Rear body of a spraying drone: it joins three arms to two beams and guides the battery. 10,000 a year, outdoors and wet.

Datum: centreline x = 0, y toward the nose, z = 0 at the joint with the cover below.

- Beams: undersides at z = 30, x = ±170; M5 bolts at y = −124, −142, −160.
- Side arms: root faces at z = 25; screw cups 13 across at (±186.1, −198.6) and (±165.5, −191.1); 1.85 kN along each arm. The arms hinge at (±215, −207) and fold forward by 110°, to lie along y.
- Tail arm: bolts to a face at y = −226 with M5 at x = ±34, z = 18 and 49; 60 N m upward; wires pass at z = 26.
- Battery: 248 × 78, centred at y = −129, with 4 mm guide ribs at y = −117 right and −129 left. It weighs 6.2 kg and rests at z = 80; below that its sides taper inward by 0.6°.
- Power board: 150 × 34 at y = −189, z = 68; its 56 × 16 battery socket points up at y = −186.
- Cover screws, 4.2 mm: (±120, −74), (±131.5, −199.5), (±98, −202), (±62, −216.2).
- Tank back: y = −40.
- Battery latch: on top at the left, z = 80, with 2.9 mm screws at (−144, −121) and (−144, −137).
- Leads to the front frame: 11 mm across, leaving forward at (±151, −56), z = 11.

So many seats at fixed places call for one moulding. Glass-filled nylon gives the stiffness, and the frame is an open shell with 3 mm walls, ribbed from below. The ribs are 2.6 mm at their free edge and link beam bolts, arm seats and posts.

The battery well has 2 mm walls and 0.5 mm of play all round. It follows the two unequal guide positions, so a reversed battery won't enter. A 45° lead-in at the top helps it find the well.

At the tail, 60 N m across screw rows 31 mm apart puts about 1 kN on each of two screws. The back wall is thickened to a flat seat there; one slide forms it with its holes. Cones around the beam bolts spread their pull into the wall.

Two upright ribs at x = ±65 stop 1 mm behind the tank and steady it. Bosses under the roof carry the board and the socket's ears, so plugging force goes into the frame.

The model, in FreeCAD:

```python
"""Rear frame. The joint with the cover below, z = 0 in the brief, is at z = 468 here."""

import math
import FreeCAD as App
import Part
from FreeCAD import Vector

DRAFT = 1.5
BORE_DRAFT = 0.6
CORE_DRAFT = 2.5
SHUT_DRAFT = 4
WALL = 3
COVER_WALL = 2
CLEAR = {2.5: 2.9, 3: 3.4, 4: 4.5, 5: 5.5}
PILOT, POST_PILOT = 2.4, 3.5  # for 2.9 and 4.2 thread-forming screws
REAR_RIB_EDGE = 2.6
BOLT_PAD = 7
POST_SPIGOT = (7.4, 1.4)  # takes the shear between a frame and its cover
SWEEP = 20
MOTOR_ROLL = 6
PIVOT_X, PIVOT_Y = 215, 207
FRONT_Z, REAR_Z = 596, 468
NOSE_Y, NOSE_Z = 297, 575
TAIL_Y, TAIL_Z = -273, 506
LONG_ARM, SHORT_ARM = 660, 405
ARMS = {
    "front right": ((PIVOT_X, PIVOT_Y, FRONT_Z), SWEEP, 180, LONG_ARM, MOTOR_ROLL, 1, 60, (27, 35)),
    "front left": ((-PIVOT_X, PIVOT_Y, FRONT_Z), 180 - SWEEP, 0, LONG_ARM, -MOTOR_ROLL, -1, -87, (42, 31)),
    "rear right": ((PIVOT_X, -PIVOT_Y, REAR_Z), -SWEEP, 0, LONG_ARM, -MOTOR_ROLL, -1, -138, (40, 22)),
    "rear left": ((-PIVOT_X, -PIVOT_Y, REAR_Z), 180 + SWEEP, 180, LONG_ARM, MOTOR_ROLL, 1, -61, (4, 4)),
    "nose": ((0, NOSE_Y, NOSE_Z), 90, -90, SHORT_ARM, 0, 1, 74, (1, 21)),
    "tail": ((0, TAIL_Y, TAIL_Z), 270, -90, SHORT_ARM, 0, -1, -71, (15, 5)),
}
ROOT_END = 19
CHEEK_OUT = 25
SHORT_ROOT_BACK = -47
ROOT_SCREWS = [(-30, -2), (-52, -2)]
CUP_D = 13
CUP_FLANGE = 15.6
CUP_L = 5
SHORT_ROOT_ROWS = (-11, 20)
SHORT_ROOT_SPAN = 34
SHORT_ROOT_SCREWS = [(y, z) for y in SHORT_ROOT_ROWS for z in (-SHORT_ROOT_SPAN, SHORT_ROOT_SPAN)]
SHORT_ROOT_WAY, WIRE_WAY_D = 12, 24
BUSH_FLANGE = 18
BEAM_X = 170
BEAM_Z = 498
BEAM_BOLTS = (124, 142, 160)
ROOT_GAP = 26.6
REAR_PLAN = [(184, -106), (186, -137), (241, -188), (221, -244), (120, -212)]
REAR_ROUNDING = [1, 2, 1, 14, 14, 1]
REAR_WELL = [(153, -56), (153, -166), (138, -206), (58, -225)]
WELL_TOP = 548
REAR_POSTS = [(120, -74), (131.5, -199.5), (98, -202), (62, -216.2)]
TAIL_RIB_X, TAIL_RIB_Y = (24, 44), -211
REAR_RIBS = [[(121, -164, 484), (151, -169, 484)], [(151, -169, 469), (183, -169, 469)], [(181, -169, 470), (214, -169, 497)],
             [(151, -100, 470), (151, -169, 470)], [(181, -132, 470), (181, -169, 470)],
             [(98, -168, 484), (98, -180, 485), (98, -189, 482), (98, -194, 477), (98, -198, 469), (98, -216, 469)], [(98, -177, 487), (154, -183, 484)],
             [(131.5, -199.5, 469), (150, -190, 486)],
             [(151, -116, 474), (184, -116, 474)], [(151, -133, 474), (184, -133, 474)], [(151, -151, 478), (181, -151, 478)],
             *([(x, TAIL_RIB_Y, REAR_Z), (x, -224, REAR_Z)] for x in TAIL_RIB_X)]
REAR_ROOT_PAD = [(149.5, -169.5), (196, -169.5), (198, -210), (137, -203)]
TANK_LOWER = [(138, -40), (152, 2), (152, 46), (144, 85), (84, 121)]
TANK_GUIDE_X, TANK_PLAY = 65, 1
BATTERY_HALF, BATTERY_FRONT, BATTERY_REAR = 124, -90, -168
LATCH_X = 134
LATCH_SCREWS = [(10, -8), (10, 8)]
BATTERY_GUIDE_Y, BATTERY_KEY_Y, BATTERY_PLUG_Y = -129, -117, -186  # the two guides differ, so that it goes in one way round only
WELL_PLAY, LEAD_IN = 0.5, 2.2
SOCKET_BODY = (56, 16)
SOCKET_SCREWS, SOCKET_EAR_T = [(-37, 3), (37, 3)], 2  # on the power board
POWER_SCREWS = [(x, y) for x in (-70, 70) for y in (-12, 12)]
REAR_BOARD_Y = -189
REAR_BOARD_Z = 536
FLAT = App.Placement()
ALONG_X = App.Placement(Vector(), App.Rotation(Vector(1, 1, 1), 120))  # its x, y, z are y, z, x
ALONG_Y = App.Placement(Vector(), App.Rotation(Vector(1, 1, 1), 240))  # its x, y, z are z, x, y


def tan(degrees):
    return math.tan(math.radians(degrees))


def whole(half):
    """A symmetric outline or pattern from its right half."""
    return [*half, *((-x, *rest) for x, *rest in reversed(half))]


def rect(x0, x1, y0, y1):
    return [(x0, y0), (x1, y0), (x1, y1), (x0, y1)]


def outline(corners, r=0, inset=0, z=0, on=FLAT, sides=None):
    """A wire: a polygon with corners of radius r, set in by inset all round and by sides[k] more after corner k."""
    count, points = len(corners), [Vector(*c[:2]) for c in corners]
    hand = math.copysign(1, sum(points[k - 1].cross(points[k]).z for k in range(count)))
    ways = [(points[(k + 1) % count] - points[k]).normalize() for k in range(count)]
    starts = [p + Vector(-w.y, w.x, 0) * (hand * (inset + (sides[k] if sides else 0))) for k, (p, w) in enumerate(zip(points, ways))]
    arcs = []
    for k in range(count):
        a, b = ways[k - 1], ways[k]
        corner = starts[k - 1] + a * ((starts[k] - starts[k - 1]).cross(b).z / a.cross(b).z)
        radius = corners[k][2] if len(corners[k]) > 2 else r
        radius = radius and max(radius - inset * math.copysign(1, a.cross(b).z * hand), 0.5)
        half = a.getAngle(b) / 2
        arc = (corner - a * (radius * math.tan(half)),
               corner + (b - a).normalize() * (radius * (1 / math.cos(half) - 1)),
               corner + b * (radius * math.tan(half)))
        arcs.append([on.multVec(Vector(p.x, p.y, z)) for p in arc] + [radius])
    edges = []
    for k, (start, middle, end, radius) in enumerate(arcs):
        if radius:
            edges.append(Part.Arc(start, middle, end).toShape())
        edges.append(Part.LineSegment(end, arcs[(k + 1) % count][0]).toShape())
    return Part.Wire(edges)


def prism(corners, r, z0, z1, inset=0, draft=DRAFT, on=FLAT):
    """An extrusion from z0 to z1 that narrows by its draft."""
    if not draft:
        return Part.Face(outline(corners, r, inset, z0, on)).extrude(on.Rotation.multVec(Vector(0, 0, z1 - z0)))
    return Part.makeLoft([outline(corners, r, inset, z0, on), outline(corners, r, inset + abs(z1 - z0) * tan(draft), z1, on)], True, True)


def crowned(corners, r, half, inset=0, draft=BORE_DRAFT, on=FLAT):
    """An extrusion to both sides of a parting plane, with draft each way."""
    return Part.makeLoft([outline(corners, r, inset + abs(z) * tan(draft), z, on) for z in (-half, 0, half)], True, True)


def pegs(spots, d, z0, z1, draft=DRAFT, on=FLAT):
    """Round bosses or cored holes, d across at z0 and narrowing toward z1."""
    height = abs(z1 - z0)
    axis = on.Rotation.multVec(Vector(0, 0, math.copysign(1, z1 - z0)))
    bases = [on.multVec(Vector(x, y, z0)) for x, y in spots]
    if not draft:
        return [Part.makeCylinder(d / 2, height, base, axis) for base in bases]
    return [Part.makeCone(d / 2, d / 2 - height * tan(draft), height, base, axis) for base in bases]


def holes(spots, d, z0, z1, on=FLAT):
    return pegs(spots, d, z0, z1, 0, on)


def fold_frame(arm):
    pivot, heading, roll = ARMS[arm][:3]
    return App.Placement(Vector(*pivot), App.Rotation(Vector(0, 0, 1), heading) * App.Rotation(Vector(1, 0, 0), roll))


def at_root(arm, points):
    """Points of a fold's frame, seen from above, with their mirror images."""
    return whole([tuple(fold_frame(arm).multVec(Vector(x, y, 0)))[:2] for x, y in points])


def shoulders(plan, rounding, z, way, height, inset):
    """The flat body between two arm roots, its sides rolling over into its face."""
    rolls = [*rounding[:-1], *rounding[-3::-1], rounding[-1]]
    rise = height - inset
    levels = [(0, 0), (0.35, 0.06), (0.7, 0.3), (1, 1)]
    sections = [outline(whole(plan), 6, inset + f * rise * tan(CORE_DRAFT), z + way * f * rise, sides=[g * r for r in rolls]) for f, g in levels]
    return Part.makeLoft(sections, True, False, False, 8)


def battery_plan(play):
    """The battery's body with a guide rib on each end."""
    x = BATTERY_HALF + play
    right, left = ([(x, BATTERY_FRONT + play, 9), (x, y + 14 + play), (x + 4, y + 9 + play), (x + 4, y - 9 - play), (x, y - 14 - play), (x, BATTERY_REAR - play, 9)]
                   for y in (BATTERY_KEY_Y, BATTERY_GUIDE_Y))
    return right + whole(left)[len(left):]


def rear_frame_skin(inset=0):
    skin = shoulders(REAR_PLAN, REAR_ROUNDING, REAR_Z, 1, BEAM_Z - REAR_Z, inset)
    skin = skin.fuse(prism(whole(REAR_WELL), 9, REAR_Z, WELL_TOP - inset, inset, 1)).removeSplitter()
    return skin.cut(prism(battery_plan(WELL_PLAY), 2.5, WELL_TOP + 1, REAR_Z - 1, -inset * COVER_WALL / WALL, BORE_DRAFT))


def arm_mouth():
    """The opening in a frame for a root's end and for the folded arm, in the fold's frame."""
    mouth = prism([(-25.5, 0, 0), (-24, -26, 12), (9, -26, 0), (9, 26, 0), (-24, 26, 12)], 0, 12, ROOT_END + 2, draft=0, on=ALONG_X)
    mouth = mouth.common(crowned(rect(0, ROOT_END + 1.5, -40, 40), 0, 28, draft=SHUT_DRAFT))
    return mouth.fuse(crowned([(40, 2), (40, 95), (-63, 95), (-32, 10), (8, 2)], 0, ROOT_GAP, draft=SHUT_DRAFT)).removeSplitter()


def arm_mouths(end):
    mouth = arm_mouth()
    return [mouth.transformed(fold_frame(f"{end} {side}").toMatrix()) for side in ("right", "left")]


def root_pads(plan, z, way):
    """Thicken a frame's shoulders between the roots and the beams."""
    return [prism(pad, 3, z + way * 28.5, z + way * (CHEEK_OUT + 0.8), draft=15) for pad in (plan, whole(plan)[len(plan):])]


def root_seats(body, end, way):
    """Cuts the arms' mouths in a frame half and gives it the bosses for the cups of the two roots."""
    z, spots = ARMS[f"{end} right"][0][2], at_root(f"{end} right", ROOT_SCREWS)
    body = body.cut(arm_mouths(end))
    body = body.fuse(pegs(spots, CUP_D + 7.5, z + way * 28.5, z + way * CHEEK_OUT, 10))
    body = body.cut(holes(spots, CUP_FLANGE + 0.4, z + way * (CHEEK_OUT + CUP_L), z + way * 33))
    body = body.cut(pegs(spots, CUP_D - 0.1, z + way * CHEEK_OUT, z + way * 33, -BORE_DRAFT))
    return body.cut(holes(at_root(f"{end} right", [(0, 0)]), BUSH_FLANGE + 1, z, z + way * 33))


def pilots(spots, mouth, floor, d):
    return pegs(spots, d + 0.1, mouth, floor, BORE_DRAFT)


def screw_posts(body, spots, skin, face, top):
    """Posts cored from the outer face; the pilot hole runs through, so that water seeps out along the screw."""
    way = math.copysign(1, top - face)
    inside = skin(1)
    body = body.fuse([solid for post in pegs(spots, 11.5, top, face + way, -1) for solid in inside.common(post).Solids])
    body = body.fuse(pegs(spots, POST_SPIGOT[0], top, top + way * POST_SPIGOT[1], 5))
    body = body.cut(pegs(spots, 7, top - way * 15, face - way, -1))
    return body.cut(pilots(spots, top + way * POST_SPIGOT[1], top - way * 16, POST_PILOT))


def bolt_pads(body, spots, face, thick):
    """Cones that spread the pull of M5 bolts into a wall, whose outer face is given."""
    inside = face + math.copysign(WALL / 2, thick)
    body = body.fuse(pegs(spots, 11, face + thick, inside, -40))
    body = body.cut(pegs(spots, CLEAR[5], inside, face + thick, -DRAFT))
    return body.cut(holes(spots, CLEAR[5], face, inside))


def ribs(lines, skin, base, thin):
    """Ribs and their mirror images, which thicken from their free edge toward the height base and end in the skin."""
    walls = []
    for line in lines:
        points, sections = [Vector(*point) for point in line], []
        across = (points[-1] - points[0]).cross(Vector(0, 0, 1)).normalize()
        for edge in points:
            foot, half = Vector(edge.x, edge.y, base), thin / 2 + abs(edge.z - base) * tan(BORE_DRAFT)
            corners = [edge - across * (thin / 2), edge + across * (thin / 2), foot + across * half, foot - across * half]
            sections.append(Part.makePolygon(corners + corners[:1]))
        walls.append(Part.makeLoft(sections, True, True))
    inside = skin(1)
    right = [solid for wall in walls[0].fuse(walls[1:]).Solids for solid in inside.common(wall).Solids]
    return [*right, *(solid.mirror(Vector(0, 0, 0), Vector(1, 0, 0)) for solid in right)]


def trunk_notches():
    """Where the leads to the front frame leave the rear one."""
    return [prism(rect(x - 17, x + 17, y - 15, y + 15), 0, REAR_Z - 1, REAR_Z + 22, draft=SHUT_DRAFT) for x, y in whole(REAR_WELL[:1])]


def centred(width, height):
    return rect(-width / 2, width / 2, -height / 2, height / 2)


roof = WELL_TOP - WALL
board, ears = ([(x, REAR_BOARD_Y + y) for x, y in spots] for spots in (POWER_SCREWS, SOCKET_SCREWS))
latch = [(-LATCH_X - x, BATTERY_GUIDE_Y + y) for x, y in LATCH_SCREWS]
frame = rear_frame_skin().cut(rear_frame_skin(WALL))
frame = frame.fuse(ribs(REAR_RIBS, rear_frame_skin, WELL_TOP, REAR_RIB_EDGE))
frame = frame.fuse(root_pads(REAR_ROOT_PAD, REAR_Z, 1))
frame = root_seats(frame, "rear", 1)
# posts, bosses and the socket's window
frame = screw_posts(frame, whole(REAR_POSTS), rear_frame_skin, WELL_TOP, REAR_Z)
frame = frame.fuse(pegs(board, 6.5, roof + 1, REAR_BOARD_Z))
frame = frame.cut(holes(board, PILOT, REAR_BOARD_Z, roof))
frame = frame.fuse(pegs(ears, 7, roof + 1, REAR_BOARD_Z + SOCKET_EAR_T))
frame = frame.cut(holes(ears, PILOT, REAR_BOARD_Z, roof))
frame = frame.fuse(pegs(latch, 6.5, roof + 1, roof - 5))
frame = frame.cut(holes(latch, PILOT, roof - 5, WELL_TOP))
frame = bolt_pads(frame, whole([(BEAM_X, -y) for y in BEAM_BOLTS]), BEAM_Z, -BOLT_PAD)
frame = frame.cut(prism(centred(*SOCKET_BODY), 2, roof - 1, WELL_TOP, -0.3, 0, App.Placement(Vector(0, BATTERY_PLUG_Y, 0), App.Rotation())))
frame = frame.cut(prism(battery_plan(WELL_PLAY), 2.5, WELL_TOP, WELL_TOP - LEAD_IN - 0.5, -LEAD_IN, 45))
# guides for the tank's back
wall, reach = REAR_WELL[0][1] - 2, TANK_LOWER[0][1] - TANK_PLAY
for x in (-TANK_GUIDE_X, TANK_GUIDE_X):
    frame = frame.fuse(Part.makeLoft([outline(rect(x - half, x + half, wall, y), z=z) for half, y, z in ((1.9, reach, REAR_Z), (1.4, reach - 0.5, REAR_Z + 40), (1, wall + 0.2, REAR_Z + 70))], True, True))
frame = frame.cut(trunk_notches())
# seat of the tail arm's root; tabs hook behind the cover's wall
frame = frame.fuse([prism(rect(x - REAR_RIB_EDGE / 2, x + REAR_RIB_EDGE / 2, REAR_WELL[-1][1] + WALL + 0.2, TAIL_RIB_Y), 0, REAR_Z, REAR_Z - 7)
                    for x in (side * x for x in TAIL_RIB_X for side in (1, -1))])
seat_y = TAIL_Y - SHORT_ROOT_BACK
frame = frame.fuse(Part.makeBox(100, -222.6 - seat_y, TAIL_Z + 25 - REAR_Z, Vector(-50, seat_y, REAR_Z)))
frame = frame.cut(holes([(TAIL_Z - y, z) for y, z in SHORT_ROOT_SCREWS], CLEAR[5], -227, -220, ALONG_Y))
frame = frame.cut(pegs([(TAIL_Z - SHORT_ROOT_WAY, 0)], WIRE_WAY_D, -227, -220, on=ALONG_Y))

result = frame.removeSplitter()
Part.show(result)
```
